- Holds a steel pointer with which a robot touches calibration marks. It comes off by hand tool afterwards.
- Datum: top face of the hub it stands on, z = 0; face Ø22, with an M14 × 1 thread 11.5 mm deep.
- Pointer: Ø9.5, standing on the hub's floor at z = -13.5, tip at z = 122. At least 15 mm must stay free at the tip.
- An M4 × 8 thumb screw enters the pointer's neck, Ø8.5 × 5 mm, centred at z = 8.
- The tip may shift sideways by 0.1 mm at most.
- Worst load: 150 N sideways at the tip; tightened with 8 N m.
- Workshop use, often handled. 1,500 a year.

Support close to the tip is what keeps the pointer true. The sleeve therefore rises to z = 102 and leaves 20 mm free. Its bore is Ø9.57: with 0.07 mm of play over 112 mm of guide, the tip shifts by about 0.05 mm either way.

It is turned from 6061-T6. The body is Ø18 and seats on the hub with a square shoulder. The stub below is 10 mm long: 8 mm of M14 × 1 thread, and a relief Ø12.5 × 2 mm so that the shoulder closes fully.

That relief is the weakest section. 150 N × 124 mm gives 148 MPa there, and tightening the greased thread adds about 75 MPa. The sum of some 225 MPa stays under the alloy's yield of about 275 MPa.

Two milled flats, 16 mm across, take a spanner just below a slimmer Ø15 nose. The M4 hole for the thumb screw is at z = 8.

The model, in CadQuery:

```python
"""Pointer sleeve."""

import cadquery as cq

LEAD_IN, EDGE = 0.5, 0.3
SLEEVE_D, SLEEVE_H, SLEEVE_NOSE, SLEEVE_NOSE_H, SLEEVE_AF = 18, 102, 15, 10, 16
SLEEVE_THREAD = 14
SLEEVE_IN = 10
SLEEVE_RELIEF = (12.5, 2)
POINTER_D = 9.5
POINTER_PLAY = 0.07
THUMB_Z = 8


def sleeve_section():
    bore, nose = (POINTER_D + POINTER_PLAY) / 2, SLEEVE_H - SLEEVE_NOSE_H
    crest, root, relief = SLEEVE_THREAD / 2, SLEEVE_RELIEF[0] / 2, SLEEVE_RELIEF[1]
    lead = crest - root
    return [
        (bore, -SLEEVE_IN),
        (crest - lead, -SLEEVE_IN),
        (crest, -SLEEVE_IN + lead),
        (crest, -relief),
        (root, -relief),
        (root, 0),
        (SLEEVE_D / 2 - EDGE, 0),
        (SLEEVE_D / 2, EDGE),
        (SLEEVE_D / 2, nose - EDGE),
        (SLEEVE_D / 2 - EDGE, nose),
        (SLEEVE_NOSE / 2, nose),
        (SLEEVE_NOSE / 2, SLEEVE_H - LEAD_IN),
        (SLEEVE_NOSE / 2 - LEAD_IN, SLEEVE_H),
        (bore, SLEEVE_H),
    ]


flats = (
    cq.Workplane("XY", origin=(0, 0, SLEEVE_H - SLEEVE_NOSE_H))
    .pushPoints([(0, side * (SLEEVE_AF / 2 + 2)) for side in (-1, 1)])
    .box(SLEEVE_D, 4, 2 * SLEEVE_NOSE_H)
)
thumb_hole = cq.Workplane("YZ", origin=(0, 0, THUMB_Z)).circle(4 / 2).extrude(SLEEVE_D / 2)

sleeve = (
    cq.Workplane("XZ")
    .polyline(sleeve_section())
    .close()
    .revolve(360, (0, 0, 0), (0, 1, 0))
    .cut(flats)
    .cut(thumb_hole)
)

result = sleeve
```
